A spinning laser scanner on a robot's deck needs a cap that protects it and reports when the robot drives under low furniture. Datum: the scanner's axis, heights from the floor, nose toward -y.

The spinning head is 62 mm across and ends at z = 101. Its beam leaves at z = 93 and needs a clear view, above all forward. The cap sits in a round well, 90 mm across at its floor, z = 84.5, and may not rise above 110.

The cap must slide 1.6 mm rearward when pushed, with up to 20 N. The deck has four guide holes for this, 7.6 mm across, at (±40.5, -1.2) and (±33, -23.2), ending at z = 75. Behind the scanner, a switch's plunger points forward with its tip at y = 41.5, at about z = 80, and pushes the cap back. The deck is open there. 60,000 a year, in white.

Roof, posts and base ring are one ABS moulding. The roof is 75 mm across with its top at z = 105 and its underside 2 mm above the head. The ring is 86 mm across, which leaves 2 mm to the well's wall for the 1.6 mm of travel.

Only four posts, about 5 mm wide, join the two. They stand so that the front window spans 110° between post centres. The windows reach from z = 86.3 to 99, with the beam in the middle. The posts blend into ring and skirt with 3 mm curves, because a knock on the roof bends them at their ends.

Four bosses hang into the deck's holes. Screws with wide washers from below keep the cap on but let it slide. A tab at the rear reaches down to the switch, so the plunger also serves as the return spring. One core rises through the ring and shuts off on the skirt, which opens the windows without slides.

The part in FreeCAD (millimetres):

```python
"""Turret. A cap that floats on the deck: a knock drives its tab into a switch, whose plunger pushes it forward again."""

import FreeCAD as App
import Part
from FreeCAD import Vector
from math import radians, sin, tan

WALL = 2.5
THIN = 2
RIB_DRAFT = 0.6
BOSS = 6
PILOT = 2.4
PLAY = 0.2
DECK = 87.5
RECESS = DECK - WALL  # the deck's upper face behind the scanner
CEILING = RECESS - WALL
TURRET_D = 75
TURRET_TOP = 105
TURRET_SKIRT = 6
TURRET_POSTS, TURRET_RING, TURRET_BLEND, TURRET_FLOOR = (35, 145, 215, 325), 86, 3, DECK - 3
TURRET_SCREWS = [(x * s, y) for x, y in ((40.5, -2), (33, -24)) for s in (1, -1)]
TURRET_SEAT = 75
TURRET_TAB = 41.5

X, Y, Z = Vector(1, 0, 0), Vector(0, 1, 0), Vector(0, 0, 1)


def outline(*corners, across=X, up=Y):
    """A face through corners (x, y), or (x, y, radius) where they are rounded."""
    points = [across * c[0] + up * c[1] for c in corners]
    path = []
    for k, corner in enumerate(corners):
        before, here, after = points[k - 1], points[k], points[(k + 1) % len(points)]
        if len(corner) < 3:
            path.append([here])
            continue
        a, b = (before - here).normalize(), (after - here).normalize()
        half, r = a.getAngle(b) / 2, corner[2]
        path.append([here + a * (r / tan(half)), here + (a + b).normalize() * (r / sin(half) - r), here + b * (r / tan(half))])
    edges = []
    for p, q in zip(path, path[1:] + path[:1]):
        if len(p) == 3:
            edges.append(Part.Arc(*p).toShape())
        edges.append(Part.LineSegment(p[-1], q[0]).toShape())
    return Part.Face(Part.Wire(edges))


def rect(x0, x1, y0, y1, r):
    return outline((x0, y0, r), (x1, y0, r), (x1, y1, r), (x0, y1, r))


def pegs(d, places, z0, z1):
    """Round pegs from z0 to z1; they narrow on their way by the draft."""
    height = abs(z1 - z0)
    end = d / 2 - height * tan(radians(RIB_DRAFT))
    return [Part.makeCone(d / 2, end, height, Vector(x, y, z0), Z if z1 > z0 else -Z) for x, y in places]


def turned(*corners):
    """A half section (radius, z), revolved about z, with its seam at the first post's angle."""
    solid = outline(*corners, across=X, up=Z).revolve(Vector(0, 0, 0), Z, 360)
    return solid.rotated(Vector(0, 0, 0), Z, TURRET_POSTS[0])


radius, under, foot, r = TURRET_D / 2, TURRET_TOP - TURRET_SKIRT, TURRET_FLOOR + 1.8, TURRET_BLEND
cap = turned((0, TURRET_TOP), (radius - 0.2, TURRET_TOP, 1.2), (radius, under), (radius - 2.9, under), (radius - 3, TURRET_TOP - THIN), (0, TURRET_TOP - THIN))
ring = turned((radius + 0.4, TURRET_FLOOR), (TURRET_RING / 2, TURRET_FLOOR), (TURRET_RING / 2, foot), (radius + 0.4, foot))

# the posts blend into skirt and ring, which rounds the windows' corners
band = turned((radius - 2.4, TURRET_FLOOR), (radius + 0.55, TURRET_FLOOR), (radius + 0.1, under), (radius - 1.5, under + 2), (radius - 2.65, under + 2))
buttress = turned((radius + 0.4, TURRET_FLOOR), (radius + 2.4, TURRET_FLOOR), (radius + 2.4, foot), (radius + 1.5, foot + r), (radius - 0.3, under - 1), (radius + 0.3, foot + r))
head = [(6.1, TURRET_TOP), (6, under + PLAY), (2.5, under + PLAY, r), (2.35, TURRET_FLOOR)]
heel = [(6, TURRET_FLOOR), (6, foot - PLAY), (2.1, foot - PLAY, r), (1.95, under)]
head, heel = (outline(*half, *((-y, *rest) for y, *rest in reversed(half)), across=Y, up=Z).extrude(X * TURRET_D) for half in (head, heel))
post = band.common(head).fuse(buttress.common(heel)).removeSplitter()
posts = [post.rotated(Vector(0, 0, 0), Z, angle) for angle in TURRET_POSTS]

bosses = pegs(BOSS, TURRET_SCREWS, TURRET_FLOOR, TURRET_SEAT - PLAY)
pilots = pegs(PILOT, TURRET_SCREWS, TURRET_SEAT - PLAY, TURRET_FLOOR + 0.6)

tip = CEILING - 5
inset = (TURRET_FLOOR - tip) * tan(radians(RIB_DRAFT))
tab_root = rect(-4, 4, TURRET_TAB - THIN, TURRET_TAB + 0.04, 0.4)
tab_tip = rect(-4 + inset, 4 - inset, TURRET_TAB - THIN + inset, TURRET_TAB + 0.04 - inset, 0.4 - inset)
tab = Part.makeLoft([tab_tip.translated(Z * tip).OuterWire, tab_root.translated(Z * TURRET_FLOOR).OuterWire], True, True)

turret = cap.fuse([ring] + posts).removeSplitter()
turret = turret.fuse(bosses + [tab]).removeSplitter()
result = turret.cut(pilots)
Part.show(result)
```
